This link turns a crank's rotation into the flapping of a toy wing. Looking from the front, X is measured from the centre plane and Z from the table.

- Crank pin: 2.0 mm, on a 9 mm radius about X 14, Z 35.
- Wing hinge at X 4.3, Z 105.5. The wing's pin, also 2.0 mm, is 29.5 mm out along the wing and 6.25 mm below its middle plane. The wing's underside is 5 mm from the pin.
- Required swing: about 10° below level to 25° above.
- A second gear, tip radius 15 mm, is centred at X -14, Z 35 just behind the link's plane. The link should not pass over its teeth.
- The link runs through a lid slot at Z 62.5 to 65, 4.5 mm wide and spanning X 8 to 42.
- Force: 2 N in play, 21 N when forced.
- Two per toy, 40,000 a year, lowest cost.

The length comes first. The hinge is 71.2 from the crank's centre, and with 71 between holes the wing swings from 10° below level to 25.5° above. One more millimetre would raise both ends by about 2°.

A flat strip of 2.5 mm plywood, laser-cut, has both holes cut in one pass and leaves 1 on each side in the lid's slot. It is 8 wide. As a pinned strut with a stiffness of 4 GPa it buckles near 80 N, well above 21. For that the outer plies' grain must run along the strip: across it, three-ply has only about 1 GPa, and the strip would buckle near 20.

The upper eye has a radius of 4, which leaves 1 under the wing. The same eye at the bottom would reach X 1 at the crank's innermost point, exactly where the other gear's teeth end. The lower eye is therefore 6 wide and stays 1 clear, widening to 8 over the next 12.

Beside the lower hole 3.8 of width remains, or 9.5 mm², so 21 N gives 2.2 MPa. The holes are 2.2, for free running on 2.0 pins.

The part in CadQuery (millimetres):

```python
"""Rod."""

import cadquery as cq

NOMINAL_PLY = 2.5  # model maker's basswood plywood
PLY_OVER = 0  # set to each batch as measured, -0.15 to 0.15
PLY = NOMINAL_PLY + PLY_OVER
RUNNING_HOLE = 2.2
ROD_LENGTH = 71
ROD_WIDTH = 8
ROD_EYE, ROD_TAPER = 6, 12  # the lower end narrows, to pass the other gear's teeth

# The origin is the crank pin's hole
rod = (
    cq.Workplane("XY")
    .moveTo(0, -ROD_EYE / 2)
    .lineTo(ROD_TAPER, -ROD_WIDTH / 2)
    .lineTo(ROD_LENGTH, -ROD_WIDTH / 2)
    .threePointArc((ROD_LENGTH + ROD_WIDTH / 2, 0), (ROD_LENGTH, ROD_WIDTH / 2))
    .lineTo(ROD_TAPER, ROD_WIDTH / 2)
    .lineTo(0, ROD_EYE / 2)
    .threePointArc((-ROD_EYE / 2, 0), (0, -ROD_EYE / 2))
    .close()
    .pushPoints([(0, 0), (ROD_LENGTH, 0)])
    .circle(RUNNING_HOLE / 2)
    .extrude(PLY)
)

result = rod
```
